One turn of this gear fires one shot in a toy bead launcher, 3.4 times a second, 100,000 toys a year. It spins on a fixed 2 mm pin. Heights z are along the pin, from the piston's middle plane. The piston's rack, module 0.8 and 4 mm wide, has its pitch line 6.4 mm from the pin. It must be drawn about 19 mm against a spring of up to 8.6 N and its sealing ring's drag of up to 1.5 N, and then let go at once. A 12-tooth pinion, module 0.5 and profile shift +0.3, drives from 17 mm away at z = 9.7 to 13.5; the wheel in one piece with it, 18.6 mm across, turns at z = 6.7 to 9.7. A slide with a fin at z = 13.7 to 15.5, whose front face rests 3.5 mm behind the pin's axis, must be pulled back 9.6 mm, held while a bead drops, and let forward gently. A pawl at z = -6 to -2.8 has to stop the gear from running back. Case bosses, 4.4 mm across, stand at z = -6.2 and 13.4.

The piston and the slide are each drawn once a turn and in a fixed order, so their teeth and cam are moulded with the driven wheel and the ratchet into one acetal piece that can't be assembled out of time.

The sector has six teeth of a 16-tooth gear, whose pitch radius is the 6.4 mm asked. Five pitches of 2.5 mm plus the run-in and run-out of the end teeth make about 19 mm; then the gap frees the piston. Its torque is (8.6 + 1.5) × 6.4 = 65 mN·m.

The 56-tooth driven wheel sits at z = 10.2 to 13.2, joined to the sector by a thick drum. On its face stands a cam rib. An arc whose outer face is 3.5 + 9.6 = 13.1 mm from the axis holds the slide back for 42°, and a ramp over the next 78° lets it forward. Ten ratchet teeth at the other end limit run-back to 36°.

The drum is cored to even out the walls. The pin's bore tapers from both ends toward a waist, so both mould halves release.

CAD program (CadQuery, mm):

```python
"""Sector gear. Ratchet, six teeth that draw the piston, the large wheel, and a cam: it draws the tappet, holds it back while a bead drops, and lets it forward down a ramp."""

from math import acos, cos, degrees, dist, pi, radians, sin, tan
import cadquery as cq

PIN_DRAFT = 0.6
PIN_D = 2
MODULE = 0.5
SHIFT = 0.3
FACE = 3
TAPPET_Z = (13.7, 15.5)
SECTOR_MODULE = 0.8
SECTOR_Z = 16
SECTOR_TEETH = 6
BULL_Z = 56
BULL_AT = 10.2
RATCHET_Z = 10
CAM_R, CAM_W, CAM_END_R, CAM_AT, CAM_DWELL, CAM_RAMP = 12.3, 1.6, 3.3, 95, 42, 78


def polar(r, angle):
    return (r * cos(radians(angle)), r * sin(radians(angle)))


def rect(x0, y0, x1, y1):
    return [(x0, y0), (x1, y0), (x1, y1), (x0, y1)]


def inset(points, by):
    """The counterclockwise outline with each edge moved inward."""
    lines = []
    for a, b in zip(points, [*points[1:], points[0]]):
        nx, ny = (a[1] - b[1]) / dist(a, b), (b[0] - a[0]) / dist(a, b)
        lines.append((nx, ny, nx * a[0] + ny * a[1] + by))
    return [((c * e - b * f) / (a * e - b * d), (a * f - c * d) / (a * e - b * d)) for (a, b, c), (d, e, f) in zip([lines[-1], *lines], lines)]


def lean(height, draft=PIN_DRAFT):
    return height * tan(radians(draft))


def block(points, z0, z1):
    """Extrudes an outline from z0 to z1; it narrows on the way by the draft."""
    low = [cq.Vector(x, y, z0) for x, y in points]
    high = [cq.Vector(x, y, z1) for x, y in inset(points, lean(abs(z1 - z0)))]
    sides = zip(low, [*low[1:], low[0]], [*high[1:], high[0]], high)
    faces = [cq.Face.makeFromWires(cq.Wire.makePolygon(list(ring), close=True)) for ring in (low, high, *sides)]
    return cq.Workplane(obj=cq.Solid.makeSolid(cq.Shell.makeShell(faces)))


def turned(profile):
    """Revolves a profile of (radius, z) about the z axis."""
    return cq.Workplane("XZ").polyline(profile).close().revolve(360, (0, 0), (0, 1))


def post(d, z0, z1):
    """A round boss or pocket from its root at z0 to its tip at z1, where it is d across."""
    return turned([(0, z0), (d / 2 + lean(abs(z1 - z0)), z0), (d / 2, z1), (0, z1)])


def teeth(z0, z, shift, module=MODULE, count=None):
    """Outline at z0 of involute teeth, the first on +X, each 0.1 module thin for backlash. With count: that many, closed by the root circle."""
    flank = radians(20)
    base, tip, root = module * z / 2 * cos(flank), module * (z / 2 + 0.9 + shift), module * (z / 2 - 1.25 + shift)
    involute = lambda a: tan(a) - a
    half = lambda r: degrees((pi / 2 + 2 * shift * tan(flank) - 0.1) / z + involute(flank) - involute(acos(base / max(r, base))))
    start, pitch, n = max(base, root), 360 / z, count or z
    radii = (root, start, (start + tip) / 2, tip)
    first, last = -half(root), (n - 1) * pitch + half(root)

    outline = cq.Workplane(origin=(0, 0, z0)).moveTo(*polar(root, first))
    for k in range(n):
        up, down = ([polar(r, k * pitch + way * half(r)) for r in radii] for way in (-1, 1))
        if k > 0:
            outline = outline.lineTo(*up[0])
        if start > root:
            outline = outline.lineTo(*up[1])
        outline = outline.threePointArc(up[2], up[3]).lineTo(*down[3]).threePointArc(down[2], down[1])
        if start > root:
            outline = outline.lineTo(*down[0])
    if count:
        outline = outline.threePointArc(polar(root, (first + last) / 2 + 180), polar(root, first))
    return outline.close()


def slot_arc(z0, points, width):
    """Outline at z0 of a round-ended slot along the arc through three points."""
    points = [cq.Vector(*p) for p in points]
    arc = cq.Edge.makeThreePointArc(*points)
    centre, r = arc.arcCenter(), arc.radius()
    outer, inner = ([(centre + (p - centre) * ((r + side) / r)).toTuple()[:2] for p in points] for side in (width / 2, -width / 2))
    return (
        cq.Workplane(origin=(0, 0, z0))
        .moveTo(*outer[0])
        .threePointArc(outer[1], outer[2])
        .tangentArcPoint(inner[2], relative=False)
        .threePointArc(inner[1], inner[0])
        .tangentArcPoint(outer[0], relative=False)
        .close()
    )


RATCHET = (-6, -2.4)
SECTOR_WAIST = 8

top, drum, ramp = BULL_AT + FACE, SECTOR_MODULE * (SECTOR_Z / 2 + 0.9) + 0.03, CAM_AT - CAM_DWELL

coring = turned([(2.3, top), (4.4, top), (4.1, -1), (2.45, -1)])
# a web carries the ramp's end
web = block(rect(0, -1.9, 6, 1.9), -1, top).rotate((0, 0, 0), (0, 0, 1), ramp - CAM_RAMP + 8)
coring = coring.cut(web)

bull = teeth(BULL_AT, BULL_Z, -SHIFT).extrude(FACE)
sector = (
    teeth(RATCHET[1], SECTOR_Z, 0, SECTOR_MODULE, SECTOR_TEETH)
    .extrude(2.6 - RATCHET[1])
    .rotate((0, 0, 0), (0, 0, 1), -(SECTOR_TEETH - 1) * 360 / SECTOR_Z)
)
ratchet = block([polar(r, -57 + k * 360 / RATCHET_Z) for k in range(RATCHET_Z) for r in (4, 5.2)], RATCHET[1], RATCHET[0])
p = bull.union(post(2 * drum, BULL_AT, 2.6)).union(sector).union(ratchet).cut(coring)

cam_height = TAPPET_Z[1] + 0.6 - top
dwell_points = [polar(CAM_R, CAM_AT - CAM_DWELL * k) for k in (0, 0.5, 1)]
ramp_points = [polar(CAM_R + (CAM_END_R - CAM_R) * k, ramp - CAM_RAMP * k) for k in (0, 0.5, 1)]
cam = slot_arc(top, dwell_points, CAM_W).extrude(cam_height).union(slot_arc(top, ramp_points, CAM_W).extrude(cam_height))
p = p.union(cam)

for end in (RATCHET[0], top):
    p = p.cut(post(PIN_D + 0.12, end, SECTOR_WAIST))

result = p
```
